The filter basket of a pool robot has a moulded plastic frame with windows. This part is the filter in one of its two side walls.

- The windows fill a field 64.5 long, 48.1 high at the front and 90.6 at the rear, with a level lower edge and a straight sloping top. Bars 3 wide divide it into four.
- The flat wall goes on for only 3 mm beyond the field at front and rear; then the corners begin.
- It must stop grit of 0.2 mm while the basket passes 10 m³/h in all.
- It is hosed out after every run, and must not fray or come loose.
- Left and right walls are mirror images.
- Chlorinated water; 40,000 a year.

Woven polyester with openings of 180 µm stops the 0.2 mm grit, and at 0.3 mm thick it stands hosing and chlorine.

One panel covers all four windows, so there is a single piece to place instead of four, and the bars support it in the middle. It is a plain four-sided outline, 68.5 long, 51.2 high at one end and 96.4 at the other. That is 2 mm more than the window field on every side. The frame can be moulded over this border, which holds the cut edge all round and keeps it from fraying. More than 3 mm would run into the wall's corners and crease.

Straight edges suit a steel-rule die. The weave has no front or back, so the same cut piece, turned over, fits the other wall.

The model, in FreeCAD:

```python
"""Side mesh."""

import math
import FreeCAD as App
import Part
from FreeCAD import Vector

BASKET_Y = (-142.5, -52.0)
BASKET_Z = 52.0
BASKET_TOP = (116.3, 176.0)
MESH_T = 0.3
WINDOW_X = [(1.5, 49), (57, 105.5)]
SLOPE = math.degrees(math.atan2(BASKET_TOP[1] - BASKET_TOP[0], BASKET_Y[1] - BASKET_Y[0]))
WINDOW_Z, WINDOW_Y, WINDOW_ROW = BASKET_Z + 14, (BASKET_Y[0] + 13, BASKET_Y[1] - 13), (8.0, 35.0)


def basket_top(y, inset=0.0):
    return BASKET_TOP[0] + (y - BASKET_Y[0]) * math.tan(math.radians(SLOPE)) - inset / math.cos(math.radians(SLOPE))


FRONT_TOP, REAR_TOP = BASKET_TOP[0] - 6, BASKET_TOP[1] - 16


def mesh_outline(kind):
    """Each panel lies on the mould's core, and the melt runs into the 2 by which it laps its windows."""
    half = WINDOW_X[1][1] + 2
    if kind == "side":
        (y0, y1), lap = WINDOW_Y, 2
        return [(y0 - lap, 0), (y1 + lap, 0), (y1 + lap, basket_top(y1 + lap, 7) - WINDOW_Z + lap), (y0 - lap, basket_top(y0 - lap, 7) - WINDOW_Z + lap)]
    height = {"front": FRONT_TOP - WINDOW_Z + 4, "rear": REAR_TOP - WINDOW_Z + 4, "top": (WINDOW_ROW[1] - WINDOW_ROW[0]) / math.cos(math.radians(SLOPE)) + 4}[kind]
    return [(-half, 0), (half, 0), (half, height), (-half, height)]


kind = "side"

# woven polyester of 180 microns, drawn as a plain sheet
points = [Vector(x, y, 0) for x, y in mesh_outline(kind)]
mesh = Part.Face(Part.makePolygon(points + points[:1])).extrude(Vector(0, 0, MESH_T))

result = mesh
Part.show(result)
```
